A 10 W halogen bulb has to light a 200 mm signal lens evenly with a parallel beam. Please design the reflector.

Measure from the back of the lens's rim, a ring of 208 to 214 mm diameter on which the reflector lies. Four clips press on it from behind, at the same diameter. The seat round it is 215.6 mm wide. The bulb's holder comes in from the back: it is 17 mm thick, and sits on a 50 mm plate held by two M3 screws, 38 mm apart. You set how far the filament stands in front of that plate; holders of up to 20 mm height are at hand, and the filament stands 14 mm in front of the holder. A support tube crosses 113 mm behind the rim, and holder and wires need 35 mm in front of it.

The bulb runs hot, and the air may be damp. 4,500 a year.

A parabola with the filament at its focus gives the parallel beam. I choose a focal length of 38 mm, the longest that a 20 mm holder allows, and a bright radius of 98 mm. The curve then wraps past the bulb and catches about half its light; a flatter one would catch less. From rim to flat back it is 58 mm deep, inside the 78 mm available.

The lens is not lit evenly, though. The filament is 43.2 mm from the curve's inner edge and 101.2 mm from its rim, and the light falls with the square of that distance, so the beam is about 5.5 times as strong beside the flat as at the rim. A focal length of 35 mm would make that 6.5 times. A more even beam needs a taller holder than the brief has, and a flatter curve, which catches less light. With a 33 mm holder, for instance, a focal length of 50 mm would leave 3.3 times, but catch about 42% of the light instead of 50%. The lead engineer must choose between the two before the mandrel is turned.

The material is 1 mm aluminium 1050-H14, soft enough to spin over a mandrel and able to bear the bulb's heat. It is then polished and anodised, so that damp does not dull it.

The middle is flattened to about 28 mm radius, a seat for the holder's plate. The filament belongs 33.8 mm in front of that plate, which a 19.8 mm holder gives. A 20 mm hole passes the 17 mm holder with its bulb, so the lamp comes out backwards. Two 4.2 mm holes, 38 mm apart, take clinch nuts for the M3 screws.

A flat flange runs out to 214 mm, under the clips. Both bends are rounded, as spinning needs.

The model, in CadQuery:

```python
"""Reflector. Z points toward the lens; the back of the lens's rim is at z = 4.8, not at 0."""

import math

import cadquery as cq

SIDES = (-1, 1)
DOOR_Z = 13.5
LENS_D = 214
LENS_T = 3
LENS_RIM = 3
LENS_Z = DOOR_Z - 2.7
MIRROR_R, MIRROR_T, MIRROR_FLAT, FOCAL, MIRROR_HOLE = 98, 1, 28, 38, 20  # a longer focus needs a holder over 20 mm
MIRROR_Z = LENS_Z - LENS_T - LENS_RIM
FLAT_Z = MIRROR_Z - (MIRROR_R**2 - MIRROR_FLAT**2) / (4 * FOCAL)
HOLDER_SCREW_X = 19
CLINCH_HOLE = 4.2
BEND_R = 4
VERTEX_Z = MIRROR_Z - MIRROR_R**2 / (4 * FOCAL)


def bend(z, radius):
    """Radius and slope angle where a bend from the level z meets the parabola.

    The bend's centre is above the sheet for a positive radius, below for a negative one.
    """
    angle = 0
    for _ in range(50):
        r = math.sqrt(4 * FOCAL * (z - VERTEX_Z + radius * (1 - math.cos(angle))))
        angle = math.atan(r / (2 * FOCAL))
    return r, angle


def bend_points(z, radius, depth=0):
    """Start, middle and end of a bend, at a depth below the bright side."""
    r, angle = bend(z, radius)
    x = r - radius * math.sin(angle)
    return [
        (x + (radius + depth) * math.sin(a), z + radius - (radius + depth) * math.cos(a))
        for a in (0, angle / 2, angle)
    ]


def back_point(r):
    """The point of the sheet's back behind the parabola at radius r."""
    a = math.atan(r / (2 * FOCAL))
    return (r + MIRROR_T * math.sin(a), VERTEX_Z + r**2 / (4 * FOCAL) - MIRROR_T * math.cos(a))


r1, _ = bend(FLAT_Z, BEND_R)
r2, _ = bend(MIRROR_Z, -BEND_R)
low, high = bend_points(FLAT_Z, BEND_R), bend_points(MIRROR_Z, -BEND_R)
low_back = bend_points(FLAT_Z, BEND_R, MIRROR_T)
high_back = bend_points(MIRROR_Z, -BEND_R, MIRROR_T)
STEPS = 24

reflector = (
    cq.Workplane("XZ")
    # The reflector's bright side: flat back, parabola, flange
    .moveTo(MIRROR_HOLE / 2, FLAT_Z)
    .lineTo(*low[0])
    .threePointArc(low[1], low[2])
    .bezier([((r1 + r2) / 2, VERTEX_Z + r1 * r2 / (4 * FOCAL)), high[2]], includeCurrent=True)
    .threePointArc(high[1], high[0])
    .lineTo(LENS_D / 2, MIRROR_Z)
    # Its back, one sheet thickness behind
    .lineTo(LENS_D / 2, MIRROR_Z - MIRROR_T)
    .lineTo(*high_back[0])
    .threePointArc(high_back[1], high_back[2])
    .spline(
        [back_point(r2 + (r1 - r2) * i / STEPS) for i in range(1, STEPS + 1)],
        tangents=[(-2 * FOCAL, -r2), (-2 * FOCAL, -r1)],
        includeCurrent=True,
    )
    .threePointArc(low_back[1], low_back[0])
    .lineTo(MIRROR_HOLE / 2, FLAT_Z - MIRROR_T)
    .close()
    .revolve(360, (0, 0), (0, 1))
)
clinch_holes = (
    cq.Workplane("XY")
    .pushPoints([(s * HOLDER_SCREW_X, 0) for s in SIDES])
    .circle(CLINCH_HOLE / 2)
    .extrude(2 * FLAT_Z)
)

result = reflector.cut(clinch_holes)
```
